- Joins one end of a robot's folding push handle to the body, and houses its lock. 4,000 a year.
- Datum: the swing axis, zero at the tube's centreline, plus outward.
- Fixed boss, 50 mm across, ends at −17; its 46 mm lip reaches −5. A 168.2° gap in the lip, from −11 to −5, limits the swing to 150° plus 1.1° at each end.
- Lock ring: 24 teeth 2 mm wide, tips at radius 20.7, outer face at −1. A spring pushes it outward; pressed 5 mm in, it must free the handle.
- Release button: 28 mm across. Its two legs, 5 x 3 mm, stay with the boss while the hub turns; at mid-swing they pass 6 mm toward the tube and 9 mm to each side.
- Pivot bolt: 6 mm shoulder, underside of head at +7.
- Handle tube: 25 mm, starts 27 mm from the axis, M4 cross screw at 55 mm.
- Load: 150 N at the grip, 392 mm out, shared by two hubs.

Each hub has to pass 150 x 0.392 / 2 = 29 N·m from tube to lock. Glass-filled nylon, injection moulded, is strong enough and forms the inner teeth without cutting.

The 50 mm barrel turns on the boss's lip. Its grooves take 3.7 mm of the lock ring's teeth. At a radius of 19.6 mm that is 1,500 N over 24 teeth, each bearing on about 7.8 mm²: 8 MPa. Pressed 5 mm, the ring leaves the grooves with 1.3 mm to spare. A 16° lug runs in the boss's gap and stops the swing.

The bolt passes an eye on a single 5 mm spoke, on the side away from the tube, so the button's legs have a free way past. The legs don't turn with the hub, which swings up to 76.1° either way from the middle; at the stops the spoke still clears them by about 0.3 mm. The button's well is 29.2 mm wide, and its inner rim stops the lock ring at −1. The socket's mouth lies 68 mm from the axis. It is 43 mm deep, holds 41 mm of tube and tapers slightly so that its core can be drawn.

The part in CadQuery (millimetres):

```python
"""Hub. Turns on the boss's lip. A shoulder bolt through its eye holds it to the frame's cheek; the rim of the button's well stops the lock ring."""

import math
import cadquery as cq

DRAFT = math.tan(math.radians(1))
GATE_ROOM = 0.6  # beside a gate, whose stub stands up to 0.5 proud
CLEAR = {3: 3.4, 4: 4.5, 5: 5.5, 6: 6.6, 2.9: 3.3, 3.5: 4}  # clearance hole for each screw
HANDLE_X = 216
TUBE_D = 25
HUB_D, HUB_WALL, HUB_IN, HUB_OUT, SOCKET_D, SOCKET_R, SOCKET_L, SOCKET_SCREW = 50, 3.7, 199, 233, 31, 10, 68, 55
TEETH = 24
TOOTH_TIP_R = 18.6
LOCK_IN_HUB = 4
BUTTON_D = 28
LIP_R = 23
LIP_L = 12
STOP_LUG = 16
STOP_L = 6
HUB_GROOVE = 2.25
AXLE_L = 70
SPOKE = 48
SPOKE_T = 5
FRAME_X = 153
LOCK_TOP, EYE_Z = HUB_IN + LIP_L + LOCK_IN_HUB - HANDLE_X, FRAME_X + AXLE_L - 0.2 - HANDLE_X  # along the handle's axis, from the middle of its tube


def tan(degrees):
    return math.tan(math.radians(degrees))


def spun(points, angle=360):
    """A solid turned about z from a profile of (radius, height) corners."""
    return cq.Workplane("XZ").polyline(points).close().revolve(angle, (0, 0, 0), (0, 1, 0))


def rod(d, length, start, way, draft):
    """A cylinder that narrows along its way."""
    return cq.Solid.makeCone(d / 2, d / 2 - draft * length, length, cq.Vector(*start), cq.Vector(*way))


def wedge_tooth(groove, growth=0):
    """The section of an inner tooth that leaves parallel grooves for the lock ring's teeth."""
    half = lambda r: r * tan(180 / TEETH) - (groove / 2 - growth) / math.cos(math.pi / TEETH)
    tip = TOOTH_TIP_R - growth
    root = HUB_D / 2 - HUB_WALL + 0.5 + growth
    corners = [(tip, -half(tip)), (root, -half(root)), (root, half(root)), (tip, half(tip))]
    return cq.Sketch().polygon([*corners, corners[0]]).vertices("<X").fillet(0.4 + growth).reset()


z0, z1, r = HUB_IN + 0.1 - HANDLE_X, HUB_OUT - HANDLE_X, HUB_D / 2
bore, end = r - HUB_WALL, z1 - 3.5
well, eye, rim = BUTTON_D / 2 + GATE_ROOM, EYE_Z, LOCK_TOP
spoke = [(0, -3.5), (0, 3.5), (-well - 0.5, well * tan(SPOKE / 2)), (-well - 1, 0), (-well - 0.5, -well * tan(SPOKE / 2))]
barrel = spun([(0, z0), (r - 0.2, z0), (r, 0), (r - 0.6, z1), (0, z1)]).edges(">Z").fillet(5)
w = SOCKET_D / 2 - 0.2

# socket for the tube
hub = (
    cq.Workplane("YZ")
    .polyline([(w - 0.2, -w), (w, 0), (w - 0.2, w), (-w + 0.2, w), (-w, 0), (-w + 0.2, -w)])
    .close()
    .extrude(SOCKET_L)
    .edges("|X and (>Z or <Z)")
    .fillet(SOCKET_R)
    .faces(">X")
    .edges()
    .fillet(1.5)
    .cut(rod(TUBE_D + 0.9, SOCKET_L, (SOCKET_L, 0, 0), (-1, 0, 0), 0.55 * DRAFT))
)

# barrel, open toward the boss
step = z0 + LIP_L + 0.2
cavity = (
    spun([(0, z0), (LIP_R + 0.3, z0), (LIP_R + 0.12, step), (bore, step), (bore - 0.3, end), (0, end)])
    .edges(">Z")
    .fillet(1.5)
)
hub = hub.union(barrel).cut(cavity)

# drafted teeth
tooth_l = end - step
tooth = (
    cq.Workplane("XY", origin=(0, 0, end))
    .placeSketch(
        wedge_tooth(HUB_GROOVE, tooth_l * DRAFT / 2),
        wedge_tooth(HUB_GROOVE).moved(cq.Location(cq.Vector(0, 0, -tooth_l))),
    )
    .loft(ruled=True)
    .val()
)
hub = hub.union(
    cq.Workplane("XY").polarArray(0, 0, 360, TEETH).eachpoint(lambda place: tooth.moved(place))
)

# stop lug, about -x
lug_z0, lug_z1 = z0 + LIP_L - STOP_L + 0.3, z0 + LIP_L + 0.3
lug = spun([(bore + 0.1, lug_z0), (r - 1, lug_z0), (r - 1, lug_z1), (bore + 0.1, lug_z1)], STOP_LUG)
hub = hub.union(lug.rotate((0, 0, 0), (0, 0, 1), 180 - STOP_LUG / 2))

# the button's well
hub = hub.union(rod(2 * well + 5, end - rim, (0, 0, end), (0, 0, -1), DRAFT))
hub = hub.cut(spun([(0, rim), (well + 0.1, rim), (well, eye), (well + 0.15, z1), (0, z1)]))

# eye and its spoke
hub = hub.union(rod(12, SPOKE_T, (0, 0, eye), (0, 0, -1), DRAFT)).union(
    cq.Workplane("XY", origin=(0, 0, eye))
    .polyline(spoke)
    .close()
    .extrude(-SPOKE_T, taper=math.degrees(math.atan(0.1 / SPOKE_T)))
)
hub = hub.copyWorkplane(cq.Workplane("XY", origin=(0, 0, eye + 1))).hole(6.3, SPOKE_T + 2)

# screw into the tube
hub = hub.copyWorkplane(
    cq.Workplane("XY", origin=(SOCKET_SCREW, 0, SOCKET_D / 2 - 1.3 + 3))
).cboreHole(CLEAR[4], 8, 3, 8)

result = hub
```
